Two power distribution units in an electric cargo drone must share their batteries. Please design the conductor between them, one for each pole.

- Terminals: flat pads on one level, each with an M8 thread, 202 mm apart. An 18 mm spring washer goes under each screw head.
- A wall stands 12 mm beyond each screw's centre.
- Both poles run side by side, 40 mm between centres, through openings 66 mm wide. A shrink sleeve 1 mm thick is added to each.
- Current: 230 A for minutes, if the batteries at one end drop out in hover; up to 700 A for seconds. The rail is 66.6 V nominal.
- The space is damp at times, and shakes.

We need 200 a year.

A cable with lugs would add two crimps to each pole, and it would move under vibration. The run is short and straight, so a piece of flat copper bar does the job. It is sawn to length and drilled in a jig.

Standard 19.05 x 6.35 mm bar has 121 mm² of section. At 230 A that is 1.9 A/mm², and 3.6 A/mm² beside the 9 mm hole. The resistance between the screws is about 0.03 milliohm, so the bar gives off 1.5 W, and about 14 W in a 700 A peak.

The width also covers the 18 mm washer, and both sleeved bars fit in the 66 mm opening. Each end runs 11 mm past its hole, 1 mm short of the wall. The bar is tinned, so that the contact faces do not oxidise in damp air.

CAD program (CadQuery, mm):

```python
"""Bus bar."""

import cadquery as cq

INCH = 25.4
SIDES = (1, -1)
CLEAR = {3: 3.4, 4: 4.5, 5: 5.5, 6: 6.6, 8: 9}
PACK_L = 235
PACK_Y = (-240, 335)
SPLITTER_IN = 30
TERMINAL_Y = -39
BUS_W = 0.75 * INCH
BUS_T = 0.25 * INCH
BUS_END = 11

BUS_ENDS = [PACK_Y[e > 0] - e * (PACK_L / 2 + SPLITTER_IN) + e * TERMINAL_Y for e in SIDES]
BUS_SPAN = BUS_ENDS[0] - BUS_ENDS[1]

result = (
    cq.Workplane("XY")
    .box(BUS_W, BUS_SPAN + 2 * BUS_END, BUS_T, centered=(True, True, False))
    .faces(">Z")
    .workplane(origin=(0, 0, BUS_T))
    .pushPoints([(0, s * BUS_SPAN / 2) for s in SIDES])
    .hole(CLEAR[8])
)
```
